The lowest front cover of a serving robot carries its bumper and passes a collision on to the chassis. Coordinates in mm start on the ground midway between the drive wheels, x across and y rearward. A steel tab faces forward at y −234, from x −96 to 96 and z 52 upward, with M4 threads at x ±88, z 60. The bowed steel floor plate reaches y −248 at the middle, between z 34 and 40. Its front edge is cut away from x 100 to 188 on each side, for the castors. White side covers begin at x ±218.3, near y −200. A hollow rubber bumper is taped on between z 24 and 72, over a contact strip 12 high at z 48 whose lead goes in at x −50. A laser scanner looks out from z 158 up. The robot may hit a wall with 110 kg at 0.8 m/s, and is wiped daily. 3,000 are wanted a year.

The skirt is a bowed shell that people see, so it is injection moulded in PC-ABS with a 3 mm wall. It runs from z 24 to 158, which backs the whole bumper and stays below the scanner's view, and it ends 0.6 short of the side covers.

A collision brings 0.5 × 110 × 0.8² = 35 J, too much to leave to a thin shell. Its inner face therefore lies close in front of the floor plate's edge. Three upright ribs at x −55, 0 and 55 end 0.3 before the steel tab. The wall bends a little, then steel takes the blow. In front of the castors the shell spans 88 with no plate behind it. A flat wall that is met askew there still comes to rest on the plate at both sides of the gap, once the shell has given about 7. A table's leg meets the shell alone and may crack it; the skirt must then be replaced. The ribs are 1.4 thick at their tips and 1.8 at their roots, 0.6 of the wall, to limit sink marks outside.

Two M4 screws sit in deep wells at z 60. The bumper hides them, and the wells' mouths just clear the contact strip. A 6 mm hole passes the strip's lead. Wells and ribs have rounded roots, because sharp ones would crack first.

The model, in CadQuery:

```python
"""Front skirt."""

import math
import cadquery as cq

WALL = 3
SEAM = 0.3
DRAFT, PIN_DRAFT = 1, 0.6
CORNER_R, ROOT_R, STEP_R = 1.5, 0.8, 0.5  # radii at the wells' roots, at the ribs' roots, and on the ribs' edges
LAND_INSET, FLANK_BULGE = 1, 8  # the skirt ends at the sides in a land 1 wide or more; the base's flanks, beyond the skirt, bow out by 8
RIM_X = 218  # where the white sides meet the black middle
SIDE_ROWS = [
    (24, -196, 206, 28, 74),
    (110, -202, 210, 32, 78),
    (190, -201, 209, 32, 78),
    (250, -196, 201, 32, 72),
    (300, -188, 180, 32, 64),
    (345, -177, 162, 32, 56),
    (400, -160, 155, 32, 50),
    (480, -136, 157, 32, 46),
    (650, -82, 181, 32, 44),
    (860, -16, 211, 32, 42),
    (980, 22, 228, 32, 40),
    (1040, 45, 230, 31, 38),
    (1075, 68, 219, 22, 34),
    (1097, 93, 199, 13, 26),
    (1108, 120, 172, 7, 13),
]
BOW_ROWS = [(16, 56, 47), (110, 55, 48), (190, 56, 49), (255, 58, 52), (340, 56, 52)]
SLOT_Z0 = 158
BUMPER_Z0 = 24
BUMPER_STRIP_Z = 48
SKIRT_RIB_X, SKIRT_RIB, SKIRT_RIB_Z = (-55, 0, 55), (1.4, 28), 80
WELL_D, WELL_BORE, WELL_FLOOR = 14, 9, 2.5
CLEAR = {3: 3.4, 3.5: 4, 4: 4.5, 5: 5.5, 6: 6.6}
BRIDGE_TAB_Y = 234
SKIRT_SCREW_X = 88
SKIRT_SCREW_Z = 60
SIGNS = (1, -1)
STRIP_LEAD_X = -50
X = cq.Vector(1, 0, 0)
Y = cq.Vector(0, 1, 0)


def slope(degrees):
    return math.tan(math.radians(degrees))


def peg(at, way, d, length, draft=0):
    """A round peg or hole from a point along a direction; a draft widens it on its way."""
    at = cq.Vector(at)
    if draft:
        solid = cq.Solid.makeCone(d / 2, d / 2 + length * slope(draft), length, at, way)
    else:
        solid = cq.Solid.makeCylinder(d / 2, length, at, way)
    return cq.Workplane(obj=solid)


def well(at, way, length=40):
    """The sleeve round a sunk screw, from its seat out to the wall."""
    return peg(at, way, WELL_D, length, DRAFT)


def well_bore(at, way, hole, length=40):
    """The room for a sunk screw's head and shank."""
    head = peg(cq.Vector(at) + way * WELL_FLOOR, way, WELL_BORE, length, DRAFT)
    return head.union(peg(cq.Vector(at) - way, way, hole, WELL_FLOOR + 2))


def along(rows, at):
    """The row at a place between the given ones, on curves that never overshoot them."""
    k = max(0, min(sum(r[0] <= at for r in rows) - 1, len(rows) - 2))
    h = rows[k + 1][0] - rows[k][0]
    t = (at - rows[k][0]) / h

    def rate(j, i):
        near = rows[max(j - 1, 0):j + 2]
        rates = [(b[i] - a[i]) / (b[0] - a[0]) for a, b in zip(near, near[1:])]
        return 2 * rates[0] * rates[-1] / (rates[0] + rates[-1]) if rates[0] * rates[-1] > 0 else 0

    return [(1 + 2 * t) * (1 - t) ** 2 * rows[k][i] + t * (1 - t) ** 2 * h * rate(k, i) + t * t * (3 - 2 * t) * rows[k + 1][i] + t * t * (t - 1) * h * rate(k + 1, i) for i in range(1, len(rows[0]))]


def bowed(z, wall=0):
    """A level section of the base between the sides: a bowed front and rear with round corners."""
    curves = []
    for edge, bow, way in zip(along(SIDE_ROWS, z), along(BOW_ROWS, z), (-1, 1)):
        half = [(RIM_X + 2, -2 - 1.35 * wall), (RIM_X - 30, 0.85 * bow - wall), (RIM_X - 70, 1.02 * bow - wall), (RIM_X - 150, 1.03 * bow - wall)]
        points = [cq.Vector(way * x, edge + way * d, z) for x, d in half]
        points += [cq.Vector(-way * x, edge + way * d, z) for x, d in half[::-1]]
        curves.append(cq.Edge.makeBezier(points))

    def flank(a, b):
        return cq.Edge.makeBezier([a, (a + b) * 0.5 + X * math.copysign(2 * FLANK_BULGE, a.x), b])

    front, rear = curves
    return cq.Wire.assembleEdges([
        front,
        flank(front.endPoint(), rear.startPoint()),
        rear,
        flank(rear.endPoint(), front.startPoint()),
    ])


def base_body(wall=0):
    """The base between the sides as one solid, or the room inside it."""
    low, high = BOW_ROWS[0][0], BOW_ROWS[-1][0]
    sections = [bowed(low + (high - low) * k / 12, wall) for k in range(13)]
    return cq.Workplane(obj=cq.Solid.makeLoft(sections))


def between_lands():
    """What lies between the side edges of the base's front and rear, right across the robot."""
    low, high = BOW_ROWS[0][0], BOW_ROWS[-1][0]
    rows = [(z, *along(SIDE_ROWS, z)) for z in (low + (high - low) * k / 12 for k in range(13))]
    front, rear = ([(row[k] + s * LAND_INSET, row[0]) for row in rows] for k, s in ((1, 1), (2, -1)))
    return (
        cq.Workplane("YZ", origin=(-300, 0, 0))
        .spline(front)
        .lineTo(*rear[-1])
        .spline(rear[-2::-1], includeCurrent=True)
        .close()
        .extrude(600)
    )


def front_skirt_skin():
    skin = base_body().intersect(
        cq.Workplane(origin=(SEAM - RIM_X, -300, BUMPER_Z0))
        .box(2 * (RIM_X - SEAM), 150, SLOT_Z0 - BUMPER_Z0, centered=False)
    )
    for s in SIGNS:
        skin = skin.cut(well_bore((s * SKIRT_SCREW_X, -BRIDGE_TAB_Y, SKIRT_SCREW_Z), -Y, CLEAR[4]))  # behind the bumper
    return skin.cut(peg((STRIP_LEAD_X, -300, BUMPER_STRIP_Z), Y, 6, 100))  # the contact strip's lead


def front_skirt_core():
    core = base_body(WALL).union(between_lands())
    for s in SIGNS:
        core = core.cut(well((s * SKIRT_SCREW_X, -BRIDGE_TAB_Y, SKIRT_SCREW_Z), -Y))
    # the wells' roots, on the room's front
    core = core.edges(cq.selectors.BoxSelector((-100, -260, 40), (100, -245, 100))).fillet(CORNER_R)

    rib_profiles = (
        cq.Sketch()
        .push([(x, SKIRT_RIB_Z) for x in SKIRT_RIB_X])
        .rect(*SKIRT_RIB)
        .reset()
        .vertices()
        .fillet(STEP_R)
    )
    ribs = (  # the ribs pass a blow on to the steel tab
        cq.Workplane("XZ", origin=(0, -BRIDGE_TAB_Y - SEAM, 0))
        .placeSketch(rib_profiles)
        .extrude(25, taper=-PIN_DRAFT)
    )
    # the ribs' roots, between the wells
    return core.cut(ribs).edges(cq.selectors.BoxSelector((-70, -260, 40), (70, -245, 100))).fillet(ROOT_R)


skin = front_skirt_skin()
core = front_skirt_core()

result = skin.cut(core)
```
